- One of two crossing levers in one-hand pliers that grip screw heads end-on, 3 to 11 mm across and 6 mm high, and turn them. It also holds work from the side.
- Datum: pivot axis, at the joint face in mid thickness. The nose is 25 mm ahead.
- Other lever: lies flat on the joint face and turns there on a disc of 8 mm radius. Its eight crosswise teeth have 45° flanks, pitch 1.6 mm growing to nearly 3 mm, and end 10.4 mm ahead. Its heel, 4.2 mm ahead, must be stopped at 35°.
- Rivet: 7 mm shank, fast in this lever; its tail is spun flush at the outer face, 10 mm across at 90°.
- Soft grip: moulded on from 25 mm behind the pivot to past this lever's end at 143 mm.
- Loads: 300 N at 110 mm behind, 1,320 N at the nose, 855 N sideways 21.75 mm ahead.
- Room: head 24 by 13 mm; handle within 28 mm of the centre line.
- 20,000 a year; oily, damp, dropped.

The lever needs hard teeth, a tough neck and a bowed, rounded handle, so I drop forge it in C45, machine it, then harden and temper it.

The head is 11 mm thick and the lap takes half of that. The jaw's shoulder is hollowed to 8.15 mm radius, clearing the other disc by 0.15 mm. A 2.5 mm radius eases the jaw's root, where the section drops to half thickness.

Crosswise teeth mesh with the given row. At the nose, five lengthwise grooves, 6.5 mm long, bite the rim of a screw head. They deepen inward by 9° so that the open jaws don't squeeze a large head out.

The hole is 7 mm, with a 10 mm countersink that the rivet's tail fills. The neck is milled only 0.15 mm clear of the joint face, which leaves 4.5 mm to carry the sideways load.

The handle tapers from 7.5 mm square to about 6 mm, with rounded corners. Eight notches, 0.7 mm deep, key the grip.

CAD program (CadQuery, mm):

```python
"""Fixed half."""

import cadquery as cq
from math import cos, radians, sin, sqrt, tan

LENGTH = 170
NOSE = 25  # pivot to nose
NOSE_CROWN = 15
HEAD_WIDE = 19.2
HEAD_THICK = 11
NECK_THICK = 9.3
NECK_END = 25
OPENING = 35  # degrees
FLANK, FACE = HEAD_WIDE / 2, HEAD_THICK / 2
DRAFT = 5
PAD_DRAFT = 10
EDGE = 1.2
FORGE_STOCK = 1.2  # on the pads, the land and the neck's inner face
PAST = 28
JAW_STOCK, PAD_STOCK = 3, 1.4  # how far jaw and pad are forged across the centre line, for the teeth
PAD, PAD_TIP, PAD_REAR = 7.7, 0.2, 10.8  # the raised face: half its width, the same ahead of the nose, and its rear end
HEAD = [(-PAST, -JAW_STOCK, 0), (-11, -JAW_STOCK, 2), (-6, -FLANK, 5), (11, -FLANK, 40), (PAST, -12.4, 0),
        (PAST, -4.7, 0), (20.6, -2.8, 10), (6.2, FLANK, 8), (-6.5, FLANK, 38), (-PAST, 2.7, 0)]
OUTER_PAD = [(-PAST, -PAD_STOCK, 0), (-9, -PAD_STOCK, 1), (-5, -PAD, 5), (PAD_REAR, -PAD, 7.5), (PAD_REAR, PAD, 7.5),
             (-6, PAD, 40), (-PAST, PAD_TIP, 0)]
INNER_PAD = [(-PAST, -PAD_STOCK, 0), (-4, -PAD_STOCK, 0), (-4, 1, 1), (-6, 7.5, 1), (-PAST, PAD_TIP, 0)]
DISC = 8
SHOULDER = DISC + 0.15  # the jaw's hollow, in which the other half's disc turns
HEEL = -4.2
ROOT = 2.5
STOP_ROOT = 1.5  # radius at the opening stop, and on the heel that meets it
GUTTER_WIDE, GUTTER_DEEP, GUTTER_BLEND = 3, 0.3, 0.5  # a sunk fillet at the shoulder's foot, clear of the other half's disc
LAND = 7.5  # radius of the bearing land
RELIEF = 0.8  # the forged rim round the land stands back from the joint face
LAP_FRONT, LAP_BLEND = -2, 2
STEP_FOOT = 20  # where the foot of the step up to the handle crosses the centre line
STEP_SKEW = 38
STEP_SLOPE = 22
NECK_SWELL = (10, 14)  # where the forged face rises, on the centre line
NECK_RELIEF = 0.15
NECK_CUT = (5.8, 16.8)  # from the pivot, square to the step
STEP_BLEND = 3
TEETH_START = -25.3
TEETH_PEAKS = [-0.4, 0.4] * 5 + [-0.45, 0.45, -0.6, 0.65, -0.75, 0.75, 0]
COARSE, COARSE_ROOT = 0.5, 0.5  # from this depth on the teeth have a root radius
TEETH_BACK = 0.2  # each jaw stands back at its root, so that the noses meet first
GROOVES = [(-2.6, 0.9), (-1.3, 1.3), (0, 1.4), (1.3, 1.3), (2.6, 0.9)]  # (z, depth at the nose)
GROOVE_RAKE = 9  # they deepen inward, so that they stand parallel on a 9 mm head and don't squeeze a larger one out
GROOVE_LONG = 6.5  # takes a head 6 high
GROOVE_LEAN = 10  # of their 90 degree cutter, as the half lies on its head and its handle's end
BORE = 7  # in both halves
SINK = 10  # 90 degree countersink for the set tail
HANDLE = [(35, -10.4, 7.5, 7.5, 2.1), (50, -13.9, 7.4, 7.2, 2.3), (65, -17.3, 7.3, 7.1, 2.4), (80, -20.2, 7.2, 7, 2.5),
          (95, -21.2, 7.1, 6.9, 2.6), (109, -20.8, 7, 6.8, 2.6), (123, -20.2, 6.7, 6.5, 2.6), (137, -19.6, 6.1, 6, 2.6)]
TIP = [(0, 1), (0.3, 0.94), (0.58, 0.76), (0.83, 0.46), (1, 0.1)]  # (share of the tip's length, share of its width)
KEYS, KEY_PITCH, KEY_RADIUS, KEY_DEEP = HANDLE[3:6:2], 8, 2, 0.7  # pairs of notches across both faces key the grip
COAT = 0.9  # each layer


def slope(degrees):
    return tan(radians(degrees))


def rounded(face, x, y, radius):
    """The face with its corner nearest to (x, y) rounded."""
    corner = min(face.Vertices(), key=lambda v: (v.Center() - cq.Vector(x, y)).Length)
    return face.fillet2D(radius, [corner])


def outline(corners):
    """A face through corners (x, y, radius), listed anticlockwise."""
    points = [cq.Vector(x, y) for x, y, _ in corners]
    face = cq.Face.makeFromWires(cq.Wire.makePolygon(points, close=True))
    for x, y, radius in corners:
        if radius:
            face = rounded(face, x, y, radius)
    return face


def hollowed(face, radius):
    """The face less a disc round the pivot."""
    disc = cq.Wire.makeCircle(radius, cq.Vector(0, 0, 0), cq.Vector(0, 0, 1))
    return face.cut(cq.Face.makeFromWires(disc)).Faces()[0]


def section(row, coat, draft):
    """A handle section with a coat on it, drafted both ways from mid thickness."""
    x, y, wide, high, radius = row
    u, v, r = wide / 2 + coat, high / 2 + coat, radius + coat
    top = u - v * slope(draft)
    face = outline([(u, 0, 0), (top, v, r), (-top, v, r), (-u, 0, 0), (-top, -v, r), (top, -v, r)])
    return face.outerWire().moved(cq.Location(cq.Plane.named("YZ", (x, y, 0))))


def tip_sections(layers, draft):
    """The sections that close the handle's end under 0, 1 or 2 layers of plastic."""
    x, y, wide, high, radius = HANDLE[-1]
    coat, long = layers * COAT, LENGTH - NOSE - (2 - layers) * COAT - x
    return [section((x + long * along, y, wide * share, high * share, radius * share), coat * share, draft) for along, share in TIP]


def lap_recess():
    """What the lower die keeps free between the jaw and the step up to the handle, round the bearing land."""
    low, full, brow_z = -HEAD_THICK, NECK_RELIEF - FORGE_STOCK, 0.2 - NECK_THICK / 2
    front = LAP_FRONT - (RELIEF - low) * slope(PAD_DRAFT)
    profiles = []
    for y in (-1.5 * DISC, 1.5 * DISC):
        skew = y * slope(STEP_SKEW)
        foot, brow = (STEP_FOOT + skew + (RELIEF - z) * slope(STEP_SLOPE) for z in (full, brow_z))
        face = outline([(front, low, 0), (brow + 4, low, 0), (brow + 3, brow_z - 1, 0), (brow, brow_z, EDGE), (foot, full, LAP_BLEND),
                        (NECK_SWELL[1] + skew, full, LAP_BLEND), (NECK_SWELL[0] + skew, RELIEF, LAP_BLEND), (LAP_FRONT, RELIEF, LAP_BLEND)])
        profiles.append(face.outerWire().moved(cq.Location(cq.Plane.named("XZ", (0, y, 0)))))
    land = cq.Solid.makeCone(
        LAND - FORGE_STOCK * slope(PAD_DRAFT),
        LAND + 2 * RELIEF * slope(PAD_DRAFT),
        2 * RELIEF + FORGE_STOCK,
        cq.Vector(0, 0, -FORGE_STOCK),
        cq.Vector(0, 0, 1),
    )
    return cq.Workplane(obj=cq.Solid.makeLoft(profiles, True)).cut(cq.Workplane(obj=land))


def forging():
    """Both halves come from this one drop forging."""
    # jaw, joint and neck
    part = (
        cq.Workplane(obj=outline(HEAD))
        .extrude(NECK_THICK / 2, taper=DRAFT)
        .cut(cq.Workplane("YZ", origin=(NECK_END, 0, 0)).rect(4 * HEAD_WIDE, 4 * HEAD_WIDE).extrude(PAST))
        .faces(">Z")
        .edges()
        .filter(lambda e: -PAST + 1 < e.Center().x < NECK_END - 0.1)
        .fillet(EDGE)
        .mirror("XY", union=True)
    )
    # raised faces
    for side, pad in ((1, OUTER_PAD), (-1, INNER_PAD)):
        top = outline(pad).outerWire()
        foot = top.offset2D((FORGE_STOCK + 2 * EDGE) * slope(PAD_DRAFT), "intersection")[0]
        raised = cq.Solid.makeLoft(
            [
                top.moved(cq.Location((0, 0, side * (FACE + FORGE_STOCK)))),
                foot.moved(cq.Location((0, 0, side * (FACE - 2 * EDGE)))),
            ],
            True,
        )
        part = part.union(cq.Workplane(obj=raised))
    # crowned nose
    crown = (
        cq.Sketch()
        .push([(-NOSE_CROWN, (NOSE_CROWN - 2) / 2)])
        .rect(2 * NOSE_CROWN, NOSE_CROWN - 2)
        .reset()
        .circle(NOSE_CROWN, mode="s")
    )
    part = part.cut(
        cq.Workplane(origin=(NOSE_CROWN - NOSE, 0, 0)).placeSketch(crown).revolve(360, (0, 0, 0), (1, 0, 0))
    )
    part = part.cut(lap_recess())
    # handle
    neck = part.faces(">X").val().outerWire()
    for sections in (
        [neck, section(HANDLE[0], 0, DRAFT)],
        [section(row, 0, DRAFT) for row in HANDLE],
        tip_sections(0, DRAFT),
    ):
        part = part.union(cq.Workplane(obj=cq.Solid.makeLoft(sections)))
    # notches for the grip
    for x, _, _, high, _ in KEYS:
        part = part.cut(
            cq.Workplane("XZ", origin=(x, 0, 0))
            .rarray(KEY_PITCH, high + 2 * (KEY_RADIUS - KEY_DEEP), 2, 2)
            .circle(KEY_RADIUS)
            .extrude(2 * HEAD_WIDE)
        )
    return part


def bite(side):
    """The room before the teeth and round the disc, up to the face that stops the other half's heel.

    side is 1 or -1, for the two rows of teeth that mesh.
    """
    runs = [0]
    for a, b in zip(TEETH_PEAKS, TEETH_PEAKS[1:]):
        runs.append(runs[-1] + abs(b - a))
    teeth = [(TEETH_START + run, side * peak + TEETH_BACK * run / runs[-1], COARSE_ROOT * (side * peak > COARSE))
             for run, peak in zip(runs, TEETH_PEAKS)]
    turn = radians(OPENING)
    stop = [(HEEL * cos(turn) - y * sin(turn), HEEL * sin(turn) + y * cos(turn), 0) for y in (-DISC / 2, -HEAD_WIDE)]
    face = hollowed(outline([*teeth, (0, TEETH_BACK, 0), *stop, (TEETH_START, stop[1][1], 0)][::-1]), DISC)
    face = rounded(face, -DISC, 0, ROOT)
    return rounded(face, 0, -DISC, STOP_ROOT)


def jaw():
    """The jaw's plan above the lap, hollowed for the other half's disc."""
    left, low, high = HEEL - NOSE, TEETH_BACK, TEETH_BACK + FLANK + 2
    face = hollowed(outline([(left, low, 0), (HEEL, low, 0), (HEEL, high, 0), (left, high, 0)]), SHOULDER)
    face = rounded(face, -DISC, 0, ROOT)
    return rounded(face, HEEL, DISC, STOP_ROOT)


def shoulder():
    """The wall where the jaw drops to the lap: from the teeth, round the other half's disc, and out along the heel."""
    edges = [edge for edge in jaw().Edges() if edge.Center().x > -NOSE / 2]
    return cq.Wire.assembleEdges(sorted(edges, key=lambda edge: edge.Center().y))


def groove_end(z, deep):
    """The inner end of a lengthwise groove's root."""
    return (GROOVE_LONG - NOSE, deep + GROOVE_LONG * slope(GROOVE_RAKE), z)


def half(side):
    """The forging with its faces, lap and teeth cut."""
    part = forging().intersect(cq.Workplane().box(2 * LENGTH, 2 * LENGTH, HEAD_THICK))
    # land
    rim = cq.Face.makeFromWires(jaw().outerWire().offset2D(GUTTER_WIDE / 2)[0])
    part = part.cut(
        cq.Workplane()
        .circle(SHOULDER)
        .extrude(-HEAD_THICK)
        .union(cq.Workplane().box(DISC, HEAD_WIDE, HEAD_THICK, centered=False).translate((HEEL, 0, -HEAD_THICK)))
        .cut(cq.Workplane(obj=rim).extrude(2 * HEAD_THICK, both=True))
    )
    # shoulder and heel, with the gutter at their foot
    path = shoulder()
    start = min(vertex.Center().x for vertex in path.Vertices())
    gutter = cq.Sketch().rect(GUTTER_WIDE, HEAD_THICK).vertices().fillet(GUTTER_BLEND)
    part = part.cut(
        cq.Workplane("YZ", origin=(start, TEETH_BACK - GUTTER_WIDE / 2, GUTTER_DEEP - HEAD_THICK / 2))
        .placeSketch(gutter)
        .sweep(path, transition="transformed")
    )
    # clearance for the other half's neck
    part = part.cut(
        cq.Workplane()
        .box(NECK_CUT[1] - NECK_CUT[0], 2 * HEAD_WIDE, HEAD_THICK)
        .edges("|Y")
        .fillet(STEP_BLEND)
        .translate(((NECK_CUT[0] + NECK_CUT[1]) / 2, 0, NECK_RELIEF - HEAD_THICK / 2))
        .rotate((0, 0, 0), (0, 0, 1), -STEP_SKEW)
    )
    # crosswise teeth, disc and opening stop
    part = part.cut(cq.Workplane(obj=bite(side)).extrude(HEAD_THICK, both=True))
    # lengthwise teeth: each groove is what a 90 degree cone sweeps as it ramps in
    ramp = slope(GROOVE_RAKE + GROOVE_LEAN)
    rise = sqrt(1 - ramp**2)
    rings = [
        cq.Workplane("XZ", origin=(0, -r, 0))
        .moveTo(-r / ramp, 0)
        .lineTo(-r * ramp, -r * rise)
        .threePointArc((r, 0), (-r * ramp, r * rise))
        .close()
        .val()
        for r in (FACE, 0.03)
    ]
    cutter = cq.Workplane(obj=cq.Solid.makeLoft(rings, True)).rotate((0, 0, 0), (0, 0, 1), -GROOVE_LEAN)
    for groove in GROOVES:
        part = part.cut(cutter.translate(groove_end(*groove)))
    return part


result = (
    half(1)
    .copyWorkplane(cq.Workplane(origin=(0, 0, FACE)))
    .pushPoints([(0, 0)])
    .cskHole(BORE, SINK, 90)
)
```
